A toy robot's battery cell lies under a plastic hood and must neither rattle nor be bruised. Design the pad between them.

The cell is a cylinder, 18.6 mm across and 68 mm long. The hood's flat inner roof runs parallel to it, 2.7 mm above its highest line. The flat is 11.7 mm wide and 67.7 mm long, with rounded corners beyond. The pad has to stay in the hood when the hood is taken off to change the cell. In a fall the cell can push up with 47 N. Yearly need: 3,000.

Foam 4 mm thick in a 2.7 mm gap is squeezed by a third. That keeps a steady hold on the cell and leaves travel for a fall.

The width follows from the cell's curve. At 4.7 mm from the centre line the cell has dropped away by 1.3 mm and the gap is 4 mm, so foam beyond that no longer touches. The pad is therefore 10 mm wide, which also keeps it on the flat of the roof.

It is 40 mm long, centred on the cell, and spreads 47 N over nearly 400 mm², about 0.12 MPa.

An adhesive back keeps it in the hood. The pad is blanked from adhesive-backed strip on a steel-rule die, a cheap tool for a flat shape. The corners are rounded by 1 mm, so that they do not start to peel.

CAD program (build123d, mm):

```python
"""Cell pad."""

from build123d import *

FOAM_LONG = 40
FOAM_W = 10
FOAM_T = 4
FOAM_CORNER = 1

# Self-adhesive foam, squeezed by a third between the holder and the cell
with BuildPart() as pad:
    with BuildSketch():
        RectangleRounded(FOAM_LONG, FOAM_W, FOAM_CORNER)
    extrude(amount=FOAM_T)

result = pad.part
```
